In a single-vane air motor, a fixed barrier separates the two ports, with up to 7 bar on either side and air at 5 to 60 °C; 2,000 are needed a year. Measured from shaft axis and chamber middle, the chamber is 26 mm across and 12.6 mm long with 2 mm corners, the turning hub is 9 mm across, and each end wall has two holes, 2.35 mm wide and 1.7 mm deep, at x = ±2.5, y = 8.7. A rubber seal will be moulded on it to touch hub, bore and both end walls, and the vane, 4.6 mm thick beyond 6 mm from the axis, swings 95° each way from the point opposite.

Pressure pushes the barrier sideways with 0.7 × 12.6 × 8.5 = 75 N. Four peg ends of 2.2 mm share that at 75 / (4 × 3.8) = 5 MPa, and they sit 8.7 mm out, almost at the middle of the loaded face, so it does not tip.

Glass-filled PBT is stiff enough, and a mould forms the groove all round in one shot. Two lobes stand either side of a central web; between them runs a groove 2 mm wide and 1.3 to 1.5 mm deep for the rubber.

The body is 7.8 mm wide, which still clears the vane at 95°. It stays 0.1 mm off bore and end walls and 0.3 mm off the hub, because the rubber does the sealing. The mould parts across the middle, so all upright faces except those of the short pegs have at least 0.7° of draft toward both ends.

The model, in build123d:

```python
"""Barrier."""

import math
from build123d import *

MOUTH = 0.2  # margin in height that picks out the edges at the pegs' ends
LEAD_IN = 0.3
DRAFT = 0.7
CHAMBER_D, CHAMBER_HALF, CHAMBER_R = 26, 6.3, 2
HUB_D = 9
BARRIER_W = 7.8
BARRIER_PLAY = 0.1
BARRIER_INNER = 4.8
BARRIER_GROOVE = 1.6
BARRIER_SLOT = 2
PEG_D = 2.2
PEG_X = 2.5
PEG_Y = 8.7
PEG_L = 1.5
SIDES = (-1, 1)


def outline(points, plane=Plane.XY):
    """A face through (u, v) points; a third number rounds that corner."""
    with BuildSketch() as face:
        with BuildLine():
            Polyline([p[:2] for p in points], close=True)
        make_face()
        for u, v, radius in (p for p in points if len(p) > 2):
            fillet(face.vertices().sort_by_distance((u, v, 0))[0], radius)
    return plane * face.sketch.face()


def turned(points):
    """A solid of revolution about z from (radius, z) points."""
    return Solid.revolve(outline(points, Plane.XZ), 360, Axis.Z)


half, outer = CHAMBER_HALF - BARRIER_PLAY, CHAMBER_D / 2 - BARRIER_PLAY
lean = half * math.tan(math.radians(DRAFT))
ring = turned([(BARRIER_INNER, 0), (BARRIER_INNER + lean, -half), (outer - lean, -half, CHAMBER_R), (outer, 0), (outer - lean, half, CHAMBER_R), (BARRIER_INNER + lean, half)])
web_in, web_out, web_half = HUB_D / 2 + BARRIER_GROOVE, CHAMBER_D / 2 - BARRIER_GROOVE, CHAMBER_HALF - BARRIER_GROOVE
lobe = [(BARRIER_SLOT / 2, 0), (BARRIER_SLOT / 2 + lean, -half), (BARRIER_W / 2 - lean, -half), (BARRIER_W / 2, 0), (BARRIER_W / 2 - lean, half), (BARRIER_SLOT / 2 + lean, half)]
web = [(web_in, 0), (web_in + lean, -web_half), (web_out - lean, -web_half), (web_out, 0), (web_out - lean, web_half), (web_in + lean, web_half)]
with BuildPart() as barrier:
    for s in SIDES:
        extrude(outline([(s * x, z) for x, z in lobe], Plane.XZ), CHAMBER_D, dir=(0, 1, 0))
    add(ring, mode=Mode.INTERSECT)
    extrude(outline(web, Plane.YZ), PEG_X, both=True)
    with Locations([(s * PEG_X, PEG_Y, 0) for s in SIDES]):
        Cylinder(PEG_D / 2, 2 * (half + PEG_L))
    chamfer(barrier.edges().filter_by(lambda e: abs(e.center().Z) > half + PEG_L - MOUTH), LEAD_IN)

result = barrier.part
```
